Inner frame of an electronic pipette, aligning its drive. Heights are from the lower end face, depths from the piston's axis, front positive.

1. Lower end: takes a shaft's 18.6 flange and its spigot, 16.2 across and 5.5 long, clamped by an M20 x 1 nut. Thrust 30 N upward.
2. A 9.5 piston passes through. A 12.8 spring pushes up at height 10.9 with 16 N.
3. Motor, 20 across and 19 long: face at 42.5, nose 7, M2 holes 6 either side.
4. A 3 mm ejector rod slides at depth 19. Its spring seats at 30.5; its stops are at 64.5 (up) and 67 (down, 30 N).
5. Board: back at depth 2.4, screws 14.5 either side at 103 and 14.9 at 121.9.
6. Cell 20 x 37 x 6 behind the board. The door over it slides along the frame's edges: its lips lie in front of them, at depths -1.1 to -2.3, from 16 either side outward and from height 127.5 up, and its bumps click past the posts at 121.9.
7. Handle seats at height 103: depth -8.6 at the outer screws, -14.4 in the centre.
8. 10,000 a year.

Piston, seal and shaft must share one axis, so a single moulding holds the motor and the shaft. I choose PBT with 30 % glass for its stiffness and steady size.

The threaded collar has a 16.3 mm bore, which leaves the spigot 0.05 mm a side. A bulkhead, 1.6 mm thick in front of the axis and about 1.4 mm behind it, seats the spring, and its 10.6 mm hole clears the piston.

Above the collar runs a channel with walls of about 1.6 mm, open to the rear. The motor is wider than the channel, so the side walls are cut away beside it. Two ribs on the front win back only part of the lost stiffness: with them the section there has about 140 mm⁴ against bending to front or rear, a sixth of the whole channel's 860. That is enough: 30 N up the piston's axis, 11.6 mm behind the section's centre, stresses it to about 11 MPa, and the cut lies above the motor's face, so the full channel still joins motor and shaft.

The motor stands on narrow level lands, because its shelf needs draft. Two lugs, 2.5 mm thick, guide the rod in 3.25 mm holes, and the upper one is the stop both ways.

Higher up, the frame steps back to a 1.5 mm tray. Posts on its front carry the board; a walled bay on its back holds the cell with 0.5 mm of play. Slides from both ends form the collar's bore and the holes along it.

CAD program (CadQuery, mm):

```python
"""Backbone. Heights are y, and y = 0 lies 122.5 below the lower end face; z is the depth from the piston's axis, front positive."""

import math
import cadquery as cq

BOARD_TOP = 3.6
BOARD_T = 1.2
BOARD_BACK = BOARD_TOP - BOARD_T
LEAD_WINDOW = (0, 214)
CELL_W = 20
CELL_L = 37
CELL_Y = 236.5
CELL_PLAY = 0.5
CELL_LEAD_X = -6
SCREW_D = 2.2
CLEAR_D = 2.4
BOSS_D = 4.6
SCREW_Y = 225.5
SCREW_X = 14.5
LOWER_SCREWS = [(s * SCREW_X, SCREW_Y) for s in (-1, 1)]
UPPER_SCREWS = [(s * 14.9, 244.4) for s in (-1, 1)]
SIDE_PAD = -8.6
MID_PAD = -14.4
RIB = 1.6
COLLAR_D = 20
COLLAR_BORE = 16.3
COLLAR_END = 122.5
BASE = 135
SPRING_SEAT, PISTON_HOLE = BASE - RIB, 10.6
SPINE_Z, SPINE_HALF, SPINE_TOP, SHELF_T = 12.2, 7.6, 208, 2.4
TRAY_BACK, TRAY_T, TRAY_HALF, TRAY_TOP = -4, 1.5, 17.9, 276  # the tray's edges guide the door
PROPS = [(s * 13.5, 272) for s in (-1, 1)]
BAY_WALL = 1.3
BAY_DEPTH = 6
MOTOR_L = 19
MOTOR_Y = 165
MOTOR_NOSE_D = 7
MOTOR_SCREW_X = 6
MOTOR_ROOM = 7.8
SEAL_Y = 119.5
SEAL_H = 3.2
GLAND_D = 13.4
SEAL_FLANGE_D = GLAND_D - 0.6  # the spring is as wide as the flange of the piston's seal
RETAINER_Y, RETAINER_T = SEAL_Y + SEAL_H, 1.8
PISTON_SPRING = dict(wire=1, outer=SEAL_FLANGE_D, active_coils=4, free_length=21, fitted_length=round(SPRING_SEAT - RETAINER_Y - RETAINER_T, 2))  # seated in the collar: 16 N on the seal all through the stroke
TIP_SEAT = 8
TIP_GAP = 1
ROD_D, ROD_Z, ARM_END = 3, 19, TIP_SEAT + TIP_GAP
EJECT = ARM_END  # the ejector rod's stroke
BUTTON_Y = 198.5
LUG_T, LUG_W, LUG_BORE, LOWER_LUG, UPPER_LUG = 2.5, 7, ROD_D + 0.25, 150.5, BUTTON_Y - EJECT - 2.5
SIDE = "YZ"  # sketches of (y, z)


def across(y):
    """The plane of (x, z) at height y; it looks toward the tip."""
    return cq.Workplane("XZ", origin=(0, y, 0))


def block(x0, x1, y0, y1, z0, z1):
    return cq.Workplane(origin=(x0, y0, z0)).box(x1 - x0, y1 - y0, z1 - z0, centered=False)


def posts(places, d, z0, z1, taper=0.0):
    """Round posts or holes from z0, where they are d across, to z1."""
    return cq.Workplane(origin=(0, 0, z0)).pushPoints(places).circle(d / 2).extrude(z1 - z0, taper=taper)


def rounded(width, length, radius):
    return cq.Sketch().rect(width, length).vertices().fillet(radius)


def collar_bore():
    """It takes the shaft's spigot and ends in a seat for the spring; a slot lets the motor's screws through."""
    bore, seat, hole = COLLAR_BORE / 2, PISTON_SPRING["outer"] / 2 + 0.2, PISTON_HOLE / 2
    room = (
        cq.Workplane("XY")
        .polyline([(0, COLLAR_END), (bore, COLLAR_END), (bore - 0.1, SPRING_SEAT - 1), (seat + 0.2, SPRING_SEAT - 1), (seat, SPRING_SEAT), (hole, SPRING_SEAT), (hole, BASE), (0, BASE)])
        .close()
        .revolve(360, (0, 0, 0), (0, 1, 0))
    )
    return room.union(across(BASE).slot2D(COLLAR_BORE - 0.24, 4.3).extrude(RIB + 1))


def make_backbone():
    half, tray_front = COLLAR_D / 2, TRAY_BACK + TRAY_T

    # one carries the motor, one steps back to the tray, two lugs guide the rod
    shelves = (
        cq.Workplane(SIDE)
        .polyline([(MOTOR_Y - 0.35, -3), (MOTOR_Y - 0.2, SPINE_Z), (MOTOR_Y - SHELF_T - 0.12, SPINE_Z), (MOTOR_Y - SHELF_T + 0.03, -3)])
        .close()
        .polyline([(SPINE_TOP + 0.3, TRAY_BACK), (SPINE_TOP, SPINE_Z), (SPINE_TOP - 2.2, SPINE_Z), (SPINE_TOP - 1.9, TRAY_BACK)])
        .close()
    )
    for y in (LOWER_LUG, UPPER_LUG):
        shelves = shelves.polyline([(y - 0.03, SPINE_Z), (y + LUG_T, SPINE_Z), (y + LUG_T - 0.1, ROD_Z + LUG_W / 2), (y + 0.07, ROD_Z + LUG_W / 2)]).close()
    shelves = shelves.extrude(half, both=True)
    outline = (
        across(TRAY_TOP)
        .polyline([(0.1 - half, TRAY_BACK), (half - 0.1, TRAY_BACK), (half, 0), (SPINE_HALF, SPINE_Z), (-SPINE_HALF, SPINE_Z), (-half, 0)])
        .close()
        .extrude(TRAY_TOP)
        .polyline([(-SPINE_HALF + 1, SPINE_Z), (SPINE_HALF - 1, SPINE_Z), (LUG_W / 2, ROD_Z), (-LUG_W / 2, ROD_Z)])
        .close()
        .extrude(TRAY_TOP)
        .union(across(TRAY_TOP).moveTo(0, ROD_Z).circle(LUG_W / 2).extrude(TRAY_TOP))
        .cut(across(TRAY_TOP).moveTo(0, ROD_Z).circle(LUG_BORE / 2).extrude(TRAY_TOP))
    )
    shelves = shelves.intersect(outline)

    # M20 x 1, its inner end slightly sloped
    reach = half + 1
    slope = reach * math.tan(math.radians(0.6))
    collar = across(BASE).circle(half).extrude(BASE - COLLAR_END).intersect(
        cq.Workplane(SIDE)
        .polyline([(COLLAR_END - 1, -reach), (BASE - 0.15 - slope, -reach), (BASE - 0.15 + slope, reach), (COLLAR_END - 1, reach)])
        .close()
        .extrude(reach, both=True)
    )

    gusset = (
        cq.Workplane(origin=(6.5, SPINE_TOP + 5, tray_front))
        .rect(1.3, 12)
        .extrude(9, taper=0.75)
        .intersect(
            cq.Workplane(SIDE)
            .polyline([(SPINE_TOP - 2, tray_front), (SPINE_TOP + 11, tray_front), (SPINE_TOP - 2, tray_front + 13 * 3 / 4)])
            .close()
            .extrude(half)
        )
    )

    # channel
    backbone = (
        across(SPINE_TOP)
        .polyline([(-half, 0), (half, 0), (SPINE_HALF, SPINE_Z), (-SPINE_HALF, SPINE_Z)])
        .close()
        .extrude(SPINE_TOP - SPRING_SEAT)
    )
    backbone = backbone.cut(
        across(SPINE_TOP)
        .polyline([(RIB - half, 0), (half - RIB, 0), (SPINE_HALF - 1.3, SPINE_Z - RIB), (1.3 - SPINE_HALF, SPINE_Z - RIB)])
        .close()
        .extrude(SPINE_TOP - BASE)
    )
    # room for the motor
    backbone = backbone.cut(
        cq.Workplane(SIDE)
        .polyline([(MOTOR_Y, 0), (MOTOR_Y + MOTOR_L + 1, 0), (MOTOR_Y + MOTOR_L + 0.5, MOTOR_ROOM), (MOTOR_Y, MOTOR_ROOM)])
        .close()
        .extrude(half, both=True)
    )
    # two ribs win back part of the stiffness
    backbone = backbone.union(
        cq.Workplane(origin=(0, (LOWER_LUG + UPPER_LUG + LUG_T) / 2, SPINE_Z))
        .rarray(8.2, 1, 2, 1)
        .rect(RIB, UPPER_LUG - LOWER_LUG)
        .extrude(3.6, taper=0.75)
    )
    backbone = backbone.union(shelves)
    # the motor's level lands
    for s in (-1, 1):
        for x, front in ((4.3, SPINE_Z - 1), (7.7, MOTOR_ROOM)):
            backbone = backbone.union(block(s * x - 0.45, s * x + 0.45, MOTOR_Y - 1, MOTOR_Y, -3, front))
    backbone = backbone.cut(
        across(MOTOR_Y)
        .circle(MOTOR_NOSE_D / 2 + 0.05)
        .extrude(SHELF_T + 0.2)
        .polyline([(-MOTOR_NOSE_D / 2 - 0.05, 0), (-MOTOR_NOSE_D / 2 - 0.2, -4), (MOTOR_NOSE_D / 2 + 0.2, -4), (MOTOR_NOSE_D / 2 + 0.05, 0)])
        .close()
        .extrude(SHELF_T + 0.2)
    )
    backbone = backbone.cut(
        across(MOTOR_Y).pushPoints([(-MOTOR_SCREW_X, 0), (MOTOR_SCREW_X, 0)]).circle(1.1).extrude(SHELF_T + 0.2)
    )
    backbone = backbone.union(collar).cut(collar_bore())

    # tray
    edge = [(half - 0.1, SPINE_TOP), (half - 0.1, 217), (TRAY_HALF, 224), (TRAY_HALF, TRAY_TOP - 1), (TRAY_HALF - 1, TRAY_TOP)]
    window = cq.Workplane(origin=(*LEAD_WINDOW, TRAY_BACK)).rect(8, 5).extrude(TRAY_T).edges("|Z").fillet(1.5)
    tray = (
        cq.Workplane(origin=(0, 0, TRAY_BACK))
        .polyline(edge + [(-x, y) for x, y in reversed(edge)])
        .close()
        .extrude(TRAY_T)
        .cut(window)
    )
    backbone = backbone.union(tray).union(gusset).union(gusset.mirror("YZ"))

    # the cell's bay, with a gap for its leads
    middle = (0, CELL_Y + CELL_L / 2, TRAY_BACK)
    bay = (
        cq.Workplane(origin=middle)
        .placeSketch(rounded(CELL_W + 2 * (CELL_PLAY + BAY_WALL), CELL_L + 2 * (CELL_PLAY + BAY_WALL), CELL_PLAY + BAY_WALL))
        .extrude(-BAY_DEPTH, taper=0.75)
        .cut(
            cq.Workplane(origin=middle)
            .placeSketch(rounded(CELL_W + 2 * CELL_PLAY, CELL_L + 2 * CELL_PLAY, CELL_PLAY))
            .extrude(-BAY_DEPTH, taper=-0.75)
        )
        .cut(
            cq.Workplane(origin=(CELL_LEAD_X, CELL_Y + CELL_L, TRAY_BACK))
            .rect(7, 5)
            .extrude(-BAY_DEPTH, taper=-0.75)
        )
    )
    backbone = backbone.union(bay)

    return (
        backbone
        .union(posts(LOWER_SCREWS + UPPER_SCREWS, BOSS_D, tray_front, BOARD_BACK, taper=0.75))
        .union(posts(PROPS, 2.2, tray_front, BOARD_BACK, taper=1))
        .union(posts(LOWER_SCREWS, BOSS_D + 0.1, TRAY_BACK, SIDE_PAD, taper=0.75))
        .union(posts([(0, SCREW_Y)], BOSS_D + 0.3, TRAY_BACK, MID_PAD, taper=0.75))
        .cut(posts(LOWER_SCREWS + UPPER_SCREWS, CLEAR_D, SIDE_PAD, BOARD_BACK))
        .cut(posts([(0, SCREW_Y)], 0.9 * SCREW_D, MID_PAD, tray_front, taper=0.6))
    )


result = make_backbone()
```
